Design the side wall of a round indoor robot. It goes on last, over fitted wheels, and the upturned robot stands on it under 50 N. Origin: centre of the floor plate's inner face; x along the axle, +y to the tail, h away from the plate. The plate is 130 mm across, with lips reaching 62.2 mm radius and 2.9 mm screws entering 10.5 mm at (±40, ±40). Gearboxes 12 wide and 10 high end at x = ±61, with 4 mm bushes and 3 mm shafts at h = 5; wheel hubs start at 66. Motor torque reaches 0.064 N m, and the gearboxes must be held against the plate and kept from sliding outward. A lamp's 3.8 mm flange, at y = -60 and h = 0 to 1, takes 30 N inward. An M3 nut and screw at y = 60 reach h = 5.5. A USB plug, 10.6 x 8.5 mm, enters from -x at y = 20, h = 19.7. Sensors with 8 mm heads look out beside the plate, 22.5 degrees either side of the nose. Contents reach h = 39.5 within 57 mm radius; cells change through the open end. 200 a year.

The contents set the height at 40 mm. I print the ring in PETG with its open end on the bed: a 2.5 mm wall and a narrow flange with a 121 mm bore, which leaves the cells free.

Notches 5 mm wide open toward the plate, so the drum drops over bushes and shafts. Beside each notch a pad stops the gearbox 0.25 mm outward, and two ribs hold it against the plate. The motor's torque loads one rib with about 64 N mm / 10.7 mm = 6 N.

Screw bosses, pads, ribs and lamp rest all have 45 degree undersides and print without support. Boss pilots are 2.5 mm, 12 deep.

The lamp rest overlaps the flange by 1 mm. It also keys the drum: turned the wrong way round, it lands on the tail screw and holds the drum 4.5 mm off. A 1 mm relief clears the nut there.

The USB port is 14 mm square, with cut corners to shorten the printed bridge. Two windows, 10 x 9 mm, serve the sensors.

The model, in CadQuery:

```python
"""Drum. z = 0 is its open rim, and the plate's inner face lies at z = 40: h = 40 - z."""

import math
import cadquery as cq

SIDES = (-1, 1)
PILOT = 2.5  # for 2.9 mm thread-forming screws in PETG
LEAD_IN = 0.4
EDGE_BREAK = 0.3
BODY_D = 130
DRUM_H = 40
WALL = 2.5
BORE_R = BODY_D / 2 - WALL
FLANGE_BORE, FLANGE_T = 121, 2
WINDOW_W, WINDOW_H = 10, 9
BOSS_D, BOSS_H, PILOT_DEEP = 8, 11, 12
NOTCH_W = 5  # lets the shaft pass as the drum goes on
PAD_W, PAD_H = 14, 11  # stops the gearbox outward
SADDLE_GAP = 7  # between the two ribs that back each gearbox, clear of its gears
REST_W, REST_CLEAR = 6, 0.9  # backs the lamp's flange, this far from its legs' middles
PORT_W, PORT_H, PORT_CORNER = 14, 14, 2.5  # passes a USB Mini-B plug, 10.6 x 8.5 at most
RELIEF_W, RELIEF_H, RELIEF_DEEP = 7, 9, 1  # clears the outer caster nut
SQUARE_ANGLE = 22.5
SCREW_SQUARE = 80
CRADLE_PLAY = 0.25
POST_H = 5
MOTOR_H = 10
MOTOR_X = 61
AXLE_Z = DRUM_H - MOTOR_H / 2
GEARBOX_L = 9
LED_Y = -60
LED_FLANGE_T = 1
LED_LEAD_L = 4
LED_Z = DRUM_H - LED_FLANGE_T  # its flange lies inside the plate, not on the floor side, so that it passes sills and ramps
BOARD_T = 1.6
BOARD_Z = DRUM_H - POST_H
NANO_AT = (0, 20)
NANO_LIFT = 2.5
NANO_T = 1.6
STRIP_H = 7
USB_H = 4
USB_Z = BOARD_Z - BOARD_T - STRIP_H - NANO_LIFT - NANO_T - USB_H / 2
PLATE_SCREWS = [(i * SCREW_SQUARE / 2, j * SCREW_SQUARE / 2) for i in SIDES for j in SIDES]

drum = (
    cq.Workplane("XZ")
    .polyline([
        (FLANGE_BORE / 2, 0), (BODY_D / 2 - LEAD_IN, 0), (BODY_D / 2, LEAD_IN),
        (BODY_D / 2, DRUM_H - EDGE_BREAK), (BODY_D / 2 - EDGE_BREAK, DRUM_H),  # the seam against the plate
        (BORE_R + LEAD_IN, DRUM_H), (BORE_R, DRUM_H - LEAD_IN), (BORE_R, FLANGE_T), (FLANGE_BORE / 2, FLANGE_T),
    ])
    .close()
    .revolve(360, (0, 0, 0), (0, 1, 0))
)

# Screw bosses on corbels that print without support
boss_r, root_r = math.hypot(*PLATE_SCREWS[0]), BORE_R + WALL / 2
tip_r = boss_r - BOSS_D / 2
corbel = root_r - tip_r
corbel_side = (
    cq.Workplane("XZ")
    .polyline([(tip_r - 1, DRUM_H - BOSS_H + 1), (root_r, DRUM_H - BOSS_H - corbel), (root_r, DRUM_H), (tip_r - 1, DRUM_H)])
    .close()
    .extrude(BOSS_D, both=True)
)
boss = (
    cq.Workplane("XY", origin=(0, 0, DRUM_H))
    .moveTo(root_r, -BOSS_D / 2)
    .lineTo(root_r, BOSS_D / 2)
    .lineTo(boss_r, BOSS_D / 2)
    .threePointArc((tip_r, 0), (boss_r, -BOSS_D / 2))
    .close()
    .extrude(-BOSS_H - corbel)
    .intersect(corbel_side)
)
for i in range(4):
    drum = drum.union(boss.rotate((0, 0, 0), (0, 0, 1), 45 + 90 * i))
drum = (
    drum.copyWorkplane(cq.Workplane("XY", origin=(0, 0, DRUM_H)))
    .pushPoints(PLATE_SCREWS)
    .cskHole(PILOT, PILOT + 2 * LEAD_IN, 90, PILOT_DEEP)
)

# A pad in front of each gearbox, with the notch for its shaft
pad_x = MOTOR_X + CRADLE_PLAY
pad = (
    cq.Workplane("XZ")
    .polyline([
        (pad_x, DRUM_H - LEAD_IN), (pad_x, DRUM_H - PAD_H), (root_r, DRUM_H - PAD_H - root_r + pad_x),
        (root_r, DRUM_H), (pad_x + LEAD_IN, DRUM_H),
    ])
    .close()
    .extrude(PAD_W / 2, both=True)
)
notch = (
    cq.Workplane("YZ", origin=(0, 0, DRUM_H))
    .slot2D(2 * (DRUM_H - AXLE_Z) + NOTCH_W, NOTCH_W, 90)
    .extrude(BODY_D / 2 + 1, both=True)
)
drum = drum.union(pad).union(pad.mirror("YZ")).cut(notch)

# Two ribs on each side hold the gearbox's plates against the floor plate: they take the wheel's load and torque off the cable ties that strap the motors to that plate
seat_z, nose_x = DRUM_H - MOTOR_H, MOTOR_X - GEARBOX_L - CRADLE_PLAY
for start in (SADDLE_GAP / 2, -PAD_W / 2):
    rib = (
        cq.Workplane("XZ")
        .workplane(offset=start)
        .polyline([(nose_x, seat_z), (nose_x, seat_z - WALL), (root_r, seat_z - WALL - root_r + nose_x), (root_r, seat_z)])
        .close()
        .extrude((PAD_W - SADDLE_GAP) / 2)
    )
    drum = drum.union(rib).union(rib.mirror("YZ"))

# A rest shuts the lamp in. It also keys the drum: the wrong way round, it meets the outer caster screw
rest_y, foot_z = LED_Y - REST_CLEAR, LED_Z - LED_LEAD_L
rest = (
    cq.Workplane("YZ")
    .polyline([(rest_y, LED_Z), (-root_r, LED_Z), (-root_r, foot_z - root_r - rest_y), (rest_y, foot_z)])
    .close()
    .extrude(REST_W / 2, both=True)
)
drum = drum.union(rest)

# The port in line with the Nano's USB socket; its cut corners shorten the bridge in printing
port = (
    cq.Workplane("YZ", origin=(0, NANO_AT[1], USB_Z))
    .rect(PORT_W, PORT_H)
    .extrude(-BODY_D / 2)
    .edges("|X")
    .chamfer(PORT_CORNER)
)
drum = drum.cut(port)

# Sensor windows, in line with the plate's front cutouts
window = (
    cq.Workplane("XY")
    .box(3 * WALL, WINDOW_W, WINDOW_H, centered=(True, True, False))
    .translate((BORE_R, 0, DRUM_H - WINDOW_H))
)
for side in SIDES:
    drum = drum.cut(window.rotate((0, 0, 0), (0, 0, 1), side * SQUARE_ANGLE - 90))
relief = (
    cq.Workplane("XY")
    .box(RELIEF_W, 2 * RELIEF_DEEP, RELIEF_H, centered=(True, True, False))
    .translate((0, BORE_R, DRUM_H - RELIEF_H))
)
drum = drum.cut(relief)

result = drum
```
